In the shoulder of a robot arm, this part joins a servo motor's shaft to the wave generator of a strain wave gear and sets the generator's depth. Take the generator's lower face as datum. The generator has a 28 mm bore, 5.5 mm deep, and four clearance holes for M4 screws on a 35 mm circle. The 19 mm shaft ends 7 mm below the datum, with an M6 thread 14 mm deep in its end. Its 6 x 6 key lies 10 to 30 mm below the datum. The motor's pilot reaches up to 39 mm below. There is room 58 mm across, and 13 mm above the datum.

It carries up to 2.5 N m, reversing constantly, at up to 5,400 rpm in grease. 500 are needed a year.

Reversing torque and a fixed depth decide the shape. The hub is turned from C45, with a 30 mm body and an 8 mm thick, 44 mm flange that has four M4 threads. A 27.97 mm spigot, 3 mm high, centres the generator.

The bore bottoms on the shaft's end, so the depth needs no shims. An M6 screw through the 10 mm end wall draws the hub home. The keyway is 6.04 mm wide, within D10, so it slides on easily but leaves the key 0.03 to 0.108 mm of play. It is the M6 screw that keeps the hub from rocking when the motor reverses. Tightened to 10 N m, it presses the hub on the shaft's end with about 10 / (0.2 x 0.006) = 8,300 N. With a friction of 0.1 at a mean radius of 6.5 mm, that holds 5.4 N m, twice the load. The keyway runs out into a 26 mm relief, 3 mm long, so that the slotting tool has somewhere to end. At the keyway's corners 2.3 mm of wall remains, and 2 mm round the relief. The key's side load is only 2.5 / 0.0095 = 263 N. An M4 set screw, a quarter turn from the key, bears on the shaft.

The part in FreeCAD (millimetres):

```python
"""J1 hub."""

import math
import FreeCAD as App
import Part
from FreeCAD import Vector

CLEAR = {3: 3.4, 4: 4.5, 5: 5.5, 6: 6.6, 8: 9}
FIT = 0.03  # a pilot is this much under its bore


def circle(d, count, z, x=0, start=0):
    """Spots on a bolt circle."""
    turns = [math.radians(start + 360 * k / count) for k in range(count)]
    return [Vector(x + d / 2 * math.cos(a), d / 2 * math.sin(a), z) for a in turns]


# 750 W motor
SHAFT = 19
REACH = 35
KEY = 6
SHAFT_TAP = 6  # thread in the shaft's end, for the screw that draws the hub home
KEY_DEPTH = 2.8  # DIN 6885: in the hub
KEY_PLAY = 0.04  # a hub's keyway is D10 (0.03 to 0.078 over) and its key h9 (0 to 0.03 under), as in DIN 6885

# size 25 strain wave gear
GEAR_LENGTH = 37
SCREW = 4
WAVE_T = 10
HUB_CIRCLE = 35
HUB_PILOT = 28
HUB_D = 30
HUB_FLANGE = 44
HUB_LENGTH = 30

WAVE_SUNK = 3
HUB_FLANGE_T = 8
HUB_SPIGOT = 3
HUB_SET = 20
HUB_RELIEF = 3
J1_MOTOR_Z = 144
J1_GEAR_Z = 162


def turned(*profile):
    """Revolves an outline of (diameter, z) about the z axis."""
    points = [Vector(d / 2, 0, z) for d, z in profile]
    section = Part.Face(Part.makePolygon(points + points[:1]))
    return section.revolve(Vector(0, 0, 0), Vector(0, 0, 1), 360)


def keyway(bore, key, z0, z1):
    width = key + KEY_PLAY
    return Part.makeBox(bore / 2 + KEY_DEPTH, width, z1 - z0, Vector(0, -width / 2, z0))


def hub_profile():
    """Outside of a wave generator's hub from the motor's end on; z = 0 is the face under the wave generator."""
    pilot = HUB_PILOT - FIT
    return [(HUB_D - 1, -HUB_LENGTH), (HUB_D, 0.5 - HUB_LENGTH), (HUB_D, -HUB_FLANGE_T), (HUB_FLANGE, -HUB_FLANGE_T), (HUB_FLANGE, 0),
            (pilot, 0), (pilot, HUB_SPIGOT - 0.4), (pilot - 0.8, HUB_SPIGOT)]


def hub_bore(gear_away):
    """Inside of the hub from the motor's end on. It bottoms on the shaft's end, which sets the wave generator's depth; the keyway runs out into a relief there."""
    wave_z = GEAR_LENGTH - WAVE_SUNK - WAVE_T
    floor, low = REACH - gear_away - wave_z, -HUB_LENGTH
    relief, clear = math.ceil(2 * math.hypot(SHAFT / 2 + KEY_DEPTH, KEY / 2) + 0.5), CLEAR[SHAFT_TAP]
    return [(SHAFT + 1, low), (SHAFT, low + 0.5), (SHAFT, floor - HUB_RELIEF), (relief, floor - HUB_RELIEF), (relief, floor), (clear, floor), (clear, HUB_SPIGOT)]


def hub_holes():
    wall = (HUB_D - SHAFT) / 2 + 1
    down = Vector(0, 0, -1)
    holes = [Part.makeCylinder(SCREW / 2, HUB_FLANGE_T, spot, down) for spot in circle(HUB_CIRCLE, 4, 0, start=45)]
    holes.append(Part.makeCylinder(4 / 2, wall, Vector(0, HUB_D / 2, -HUB_SET), Vector(0, -1, 0)))
    return holes


def wave_hub(gear_away):
    inside = hub_bore(gear_away)
    hub = turned(*hub_profile(), *inside[::-1])
    hub = hub.cut(keyway(SHAFT, KEY, -HUB_LENGTH, inside[2][1]))
    for hole in hub_holes():
        hub = hub.cut(hole)
    return hub.removeSplitter()


result = wave_hub(J1_GEAR_Z - J1_MOTOR_Z)
Part.show(result)
```
